This cover closes the side of a robot's elbow casing, where the main harness enters. Coordinates are in mm from the elbow axis, x along the forearm and y up. The flat pad has rounded corners near (104, 293), (104, 158), (158, 104), (282, 128) and (282, 282), and M5 threads at (119, 279), (114, 178), (182, 119), (258, 146) and (259, 268). A conduit clamp stands on the pad at (137, 137), turned 45°: 22 mm along the conduit, 54 across and 40 high. It lies across the pad's lower corner, and the cover must close round it. Inside, the face of a circuit board stands 11.6 mm above the pad, and the leads plugged into it arch to about 40 mm. Expect dust, splashes and knocks from totes. Make 1,500 a year.

Knocks and a domed, irregular outline favour a casting over folded sheet. At 1,500 a year a permanent mould for A356 is worth its price, and the cover is then painted.

It stands 46 mm high with 4 mm walls, which leaves 42 mm inside for the leads. Flanks leaning 14° release it from the die, and the top edge is rounded 12 mm. A slanted flat forms the lower flank.

Each M5 screw sits in a niche open to the edge, on an ear 3.5 mm thick, so a straight key reaches it and the head does not stand proud. The rim carries 1 mm of stock and is milled flat.

A notch milled from the rim, 54.6 mm wide and 40.5 mm high, fits over the conduit clamp with 0.3 mm at each side and 0.5 mm above. The clamp itself thus fills the opening, but for these slits. Left open, they would let dust and splashes through to the circuit board, and so would a dry rim. The cover therefore goes on with a 2 mm bead of neutral-cure silicone round its rim, laid inside the screw holes, and another is run from outside along the slits at the clamp. Whoever opens the cover cuts both beads, and lays new ones on closing it.

CAD program (build123d, mm):

```python
"""Casing cover."""

import cmath
import math
from typing import NamedTuple
from build123d import *

def ring(pcd, count, start=0, about=(0, 0)):
    """Places on a bolt circle: a number of them evenly spaced, or one at each of a list of angles."""
    angles = [k * 360 / count for k in range(count)] if isinstance(count, int) else count
    return [(about[0] + pcd / 2 * math.cos(math.radians(start + a)), about[1] + pcd / 2 * math.sin(math.radians(start + a))) for a in angles]


def oblong(u0, v0, u1, v1, r=0):
    return [(u0, v0, r), (u1, v0, r), (u1, v1, r), (u0, v1, r)]


DIE_STOCK = 1  # on the rims of die-cast covers
DRAFT = 1.5
PITCH = {3: 0.5, 4: 0.7, 5: 0.8, 6: 1, 8: 1.25, 10: 1.5, 12: 1.75}  # ISO metric coarse
CLEAR = {3: 3.4, 4: 4.5, 5: 5.5, 6: 6.6, 8: 9, 10: 11, 12: 13.5}  # ISO 273 medium
HEAD = {4: 7, 5: 8.5, 6: 10, 8: 13, 10: 16, 12: 18}  # ISO 4762
REAM_STOCK, REAM_OVER = 0.2, 0.8  # how much smaller and deeper a reamed hole is drilled
LARGEST_DRILL = 25  # the core of a larger thread is bored
GRIP_W = 54
GRIP_H = 40
NECK_ANGLE = 45
SIDE_PAD = [(104, 293, 26), (104, 158, 26), (158, 104, 26), (282, 128, 55), (282, 282, 48)]
SIDE_COVER_H, SIDE_COVER_SCREWS = 46, [(119, 279), (114, 178), (182, 119), (258, 146), (259, 268)]
SIDE_COVER_FACET = (30, 95)  # how far below the conduit's line, square to it, the slanted flat leaves the top and would meet the rim
CASING_GRIP = ring(388, [NECK_ANGLE])[0]
COVER_WALL, COVER_EAR = 4, 3.5


def spot(way, level, u=0, v=0):
    """The point at a level along the axis of way ("+X", "-Y", "Z"); u and v are its other two coordinates, in the order x, y, z."""
    point = [u, v]
    point.insert("XYZ".index(way[-1]), level)
    return Vector(*point)


def sense(way):
    return -1 if way[0] == "-" else 1


def moved(places, by):
    return [(p[0] + by[0], p[1] + by[1], *p[2:]) for p in places]


def swung(places, angle, about):
    """Places turned by an angle, then moved to about."""
    points = [complex(*about) + complex(*p[:2]) * cmath.rect(1, math.radians(angle)) for p in places]
    return [(point.real, point.imag, *p[2:]) for point, p in zip(points, places)]


def corners(outline, inset=0):
    """Start, end, centre and signed radius of each corner of an outline [(u, v, radius), ...], set in by inset."""
    points = [complex(*p[:2]) for p in outline]
    hand = math.copysign(1, sum((a.conjugate() * b).imag for a, b in zip(points, points[1:] + points[:1])))
    found = []
    for before, point, after, given in zip(points[-1:] + points, points, points[1:] + points[:1], outline):
        come, go = (point - before) / abs(point - before), (after - point) / abs(after - point)
        turn = cmath.phase(go / come)
        point += 1j * hand * (come + go) / abs(come + go) * inset / math.cos(turn / 2)
        radius = max(given[2] - inset * math.copysign(1, turn * hand), 0.5) if len(given) > 2 and given[2] else 0
        reach, radius = radius * math.tan(abs(turn) / 2), math.copysign(radius, turn)
        found.append((point - come * reach, point + go * reach, point - come * reach + 1j * come * radius, radius))
    return found


def contour(way, level, outline, inset=0):
    """The outline as a wire of lines and arcs, square to way."""
    edges, turns = [], corners(outline, inset)
    for (start, end, centre, radius), (following, *_) in zip(turns, turns[1:] + turns[:1]):
        if radius:
            middle = centre + abs(radius) * (start + end - 2 * centre) / abs(start + end - 2 * centre)
            edges.append(Edge.make_three_point_arc(*(spot(way, level, p.real, p.imag) for p in (start, middle, end))))
        if abs(following - end) > 1e-6:
            edges.append(Edge.make_line(*(spot(way, level, p.real, p.imag) for p in (end, following))))
    return Wire(edges)


def prism(way, outline, start, end, inset=0):
    return Solid.extrude(Face(contour(way, start, outline, inset)), spot(way, end - start))


def drafted(way, outline, parting, *ends, draft=DRAFT, inset=0):
    """A prism that narrows from the parting toward each end."""
    slope = math.tan(math.radians(draft))
    return Solid.make_loft([contour(way, level, outline, inset + abs(level - parting) * slope) for level in sorted((parting, *ends))], ruled=True)


def turned(way, profile, at=(0, 0)):
    """A profile [(radius, level, corner radius), ...] revolved about the axis of way through at."""
    plane = Plane(spot(way, 0, *at), x_dir=spot(way, 0, 1, 0), z_dir=spot(way, 0, 1, 0).cross(spot(way, 1)))
    return Solid.revolve(Face(plane * contour("Z", 0, profile)), 360, Axis(plane.origin, spot(way, 1)))


SLANTED = Plane((0, 0, 0), x_dir=(math.cos(math.radians(NECK_ANGLE)), 0, math.sin(math.radians(NECK_ANGLE))), z_dir=(0, -1, 0))


class Cut(NamedTuple):
    """A machined feature. The tool comes from way, meets metal at top and ends at floor.
    kind: face, pocket, bore (a fit), spigot, back (the far side of a flange), sink (flat-bottomed), keyseat, slot (a fit across its width), drill, ream,
    pin (drilled and reamed to one depth, in a jig) or tap."""
    name: str
    kind: str
    way: str
    top: float
    floor: float
    size: object  # a diameter, an outline, or a thread's diameter and pitch
    at: list = [(0, 0)]
    other: float = 0  # the diameter that is open already; of a spigot or back face, that of its shoulder
    lead: float = 0  # lead-in chamfer

    @property
    def thread(self):
        return self.size if isinstance(self.size, tuple) else (self.size, PITCH[self.size])


HOLES = ("drill", "ream", "pin", "tap")


def removed(cut):
    """The solids that a feature takes away."""
    down, top = -sense(cut.way), cut.top + 0.5 * sense(cut.way) * (cut.kind in ("bore", "spigot", *HOLES))
    if isinstance(cut.size, list):
        return [prism(cut.way, moved(cut.size, at), top, cut.floor) for at in cut.at]
    point = math.tan(math.radians(20))
    if cut.kind in ("tap", "ream"):
        r, less, over = (cut.thread[0] / 2, cut.thread[1], 2 * cut.thread[1]) if cut.kind == "tap" else (cut.size / 2, REAM_STOCK, REAM_OVER)
        core, deep = r - less / 2, cut.floor + down * over
        profile = [(0, top), (r, top), (r, cut.floor), (core, cut.floor), (core, deep), (0, deep + down * core * point * (2 * core <= LARGEST_DRILL))]
    elif cut.kind in ("spigot", "back"):
        r = cut.size / 2
        mouth = [(r - cut.lead - 0.5, top), (r, cut.top + down * cut.lead)] if cut.lead else [(r, top)]
        profile = [*mouth, (r, cut.floor), (cut.other / 2, cut.floor), (cut.other / 2, top)]
    else:
        r = cut.size / 2
        mouth = [(r + cut.lead, top), (r + cut.lead, cut.top), (r, cut.top + down * cut.lead)] if cut.lead else [(r, top)]
        profile = [(0, top), *mouth, (r, cut.floor), (0, cut.floor + down * r * point * (cut.kind in HOLES))]
    return [turned(cut.way, profile, at) for at in cut.at]


def machine(cuts):
    """Takes the features off the part that is being built: faces and bores side by side, then the holes."""
    sides = {}
    for cut in sorted(cuts, key=lambda cut: cut.kind in HOLES):
        sides.setdefault(cut.kind in HOLES or cut.way, []).extend(removed(cut))
    for tools in sides.values():
        add(tools, mode=Mode.SUBTRACT, clean=False)


class Cover(NamedTuple):
    outline: list
    height: float
    lean: float  # of its flanks, in degrees
    edge: float
    screws: list
    screw: int
    facet: tuple = ()


SIDE_COVER = Cover(SIDE_PAD, SIDE_COVER_H, 14, 12, SIDE_COVER_SCREWS, 5, SIDE_COVER_FACET)
HARNESS_NOTCH = swung(oblong(-26, -GRIP_W / 2 - 0.3, 24, GRIP_W / 2 + 0.3, 9), NECK_ANGLE, CASING_GRIP)  # the conduit's clamp fills it, and silicone seals the slits round the clamp and the rim


def dome(cover, wall=0):
    """The outside of a cover with the stock on its rim, or the room under it."""
    slope = math.tan(math.radians(cover.lean))
    with BuildPart() as shape:
        add(drafted("Z", cover.outline, -DIE_STOCK, cover.height - wall, draft=cover.lean, inset=wall * math.hypot(1, slope) - DIE_STOCK * slope))
        fillet(shape.faces().sort_by(Axis.Z)[-1].edges(), cover.edge - wall)
        if cover.facet:
            down = Vector(SLANTED.x_dir.Z, -SLANTED.x_dir.X)
            normal = down * cover.height + Vector(0, 0, cover.facet[1] - cover.facet[0])
            split(bisect_by=Plane(down * cover.facet[1], z_dir=normal).offset(-wall), keep=Keep.BOTTOM)
    return shape.part


def niches(cover, wall, floor):
    """The recesses for the screws, each open toward the nearest edge; with wall, the far side of their walls."""
    rim, found = contour("Z", 0, cover.outline), []
    half = HEAD[cover.screw] / 2 + 1 + wall
    for at in cover.screws:
        outward = complex(*list(rim.closest_points(Vertex(*at, 0))[0])[:2]) - complex(*at)
        plan = [complex(*at) + outward / abs(outward) * complex(u, v) for u, v in ((-half, -half), (30, -half - 8), (30, half + 8), (-half, half))]
        found.append(drafted("Z", [(p.real, p.imag, half) for p in plan], floor, cover.height + 1, draft=-3))
    return found


def cover_outside(cover):
    with BuildPart() as outside:
        add(dome(cover))
        add(niches(cover, 0, COVER_EAR), mode=Mode.SUBTRACT)
    return outside.part


def cover_room(cover):
    with BuildPart() as room:
        add(dome(cover, COVER_WALL))
        add(niches(cover, COVER_WALL, -DIE_STOCK - 1), mode=Mode.SUBTRACT)
    return room.part


def cover_cuts(cover):
    us, vs = [p[0] for p in cover.outline], [p[1] for p in cover.outline]
    return [Cut("rim", "face", "-Z", -DIE_STOCK - 0.5, 0, oblong(min(us) - 4, min(vs) - 4, max(us) + 4, max(vs) + 4)),
            Cut("screw holes", "drill", "-Z", 0, COVER_EAR + 1, CLEAR[cover.screw], cover.screws)]


SIDE_COVER_CUTS = [*cover_cuts(SIDE_COVER), Cut("harness notch", "pocket", "-Z", 0, GRIP_H + 0.5, HARNESS_NOTCH)]
cover = SIDE_COVER
cuts = SIDE_COVER_CUTS

with BuildPart() as piece:
    add(cover_outside(cover))
    add(cover_room(cover), mode=Mode.SUBTRACT)
    machine(cuts)

result = piece.part
```
